Tube blocks stand on this plate, which heats them at up to 110 °C while it circles at 1,500 rpm; 3,000 are needed a year. From the centre of its top, the block is located by two 4 mm pins at (±32, 0), pressed 6 mm deep, and drawn down by four magnets, 12 mm across and 7 high, at (±17, ±17), which must lie close under the surface yet stay sealed from spills. A flat 82 x 68 mm heater covers the underside round a 50 x 20 mm window in the middle, where a cut-out is held by M3 screws at (−19, 0) and (5, 0) and a temperature sensor by one at (12, 0); M4 countersunk screws at (±30, ±22) hold the plate down, and a surrounding basin, its floor's underside 5.5 mm below the top and open 76 x 62 mm, must be sealed to the plate with a gasket 2 mm high when squeezed.

The plate must spread heat and lie flat against the block, so it is 6061 aluminium, milled from bar and anodised.

It is 10 mm thick. The magnets' pockets are milled from below and leave a skin of 0.5 mm: thin enough for a strong pull, and closed to liquid. The 7 mm magnets then end 2.5 mm inside the underside, clear of the heater.

The pin holes are 7 mm deep and blind, with 3 mm left below them. Only the four countersunk screw holes pass through, and they need sealant under the heads.

The top face is 75 x 61 mm, which leaves 0.5 mm all round in the basin's opening. Outside it a ledge 3.5 mm wide lies 7.5 mm down, so the gasket has its 2 mm below the basin's floor, and 2.5 mm of metal remain under the ledge. The ledge also brings the underside out to the heater's full 82 x 68 mm.

The model, in FreeCAD:

```python
"""Heating plate."""

import FreeCAD as App
import Part
from FreeCAD import Vector

pitch = 17
magnets = [(x, y) for x in (-pitch, pitch) for y in (-pitch, pitch)]
magnet_d = 12
magnet_skin = 0.5
pins = [(-32, 0), (32, 0)]
pin_d = 4
pin_sunk = 6
tray_z = -5.5
plate_size, plate_t, ledge_w = (82, 68, 6), 10, 3.5
gasket_t, gasket_squeeze = 3, 1  # the gasket's free height, and how far the basin's floor squeezes it
ledge_z = tray_z - gasket_t + gasket_squeeze
spacers = [(x, y) for x in (-30, 30) for y in (-22, 22)]
cutout_x, sensor_at, plate_tap = -7, (12, 0), 6
cutout_screws = [(cutout_x - 12, 0), (cutout_x + 12, 0)]


def pad(size, z0, z1):
    """A rounded rectangle (length, width, radius), extruded from z0 to z1."""
    length, width, radius = size
    box = Part.makeBox(length, width, z1 - z0, Vector(-length / 2, -width / 2, z0))
    upright = [e for e in box.Edges if e.BoundBox.ZLength > (z1 - z0) / 2]
    return box.makeFillet(radius, upright)


def rounds(places, d, z0, z1):
    """Circles, extruded from z0 to z1: bosses or holes."""
    return [Part.makeCylinder(d / 2, z1 - z0, Vector(x, y, z0)) for x, y in places]


def grown(size, by):
    return size[0] + 2 * by, size[1] + 2 * by, size[2] + by


contact_size = grown(plate_size, -ledge_w)

plate = pad(plate_size, -plate_t, ledge_z)
plate = plate.fuse(pad(contact_size, ledge_z, 0)).removeSplitter()

# the only holes that pass through; the screws' heads are bedded in silicone sealant
plate = plate.cut(rounds(spacers, 4.5, -plate_t, 0))
sink = 4.7 - 2.25  # 90 degree countersink
plate = plate.cut([Part.makeCone(2.25, 4.7, sink, Vector(x, y, -sink)) for x, y in spacers])

plate = plate.cut(rounds(pins, pin_d, -pin_sunk - 1, 0))
plate = plate.cut(rounds(magnets, magnet_d + 0.2, -plate_t, -magnet_skin))
plate = plate.cut(rounds([*cutout_screws, sensor_at], 3, -plate_t, plate_tap - plate_t))
plate = plate.cut(rounds([*cutout_screws, sensor_at], 2.5, -plate_t, plate_tap + 1.5 - plate_t))

result = plate
Part.show(result)
```
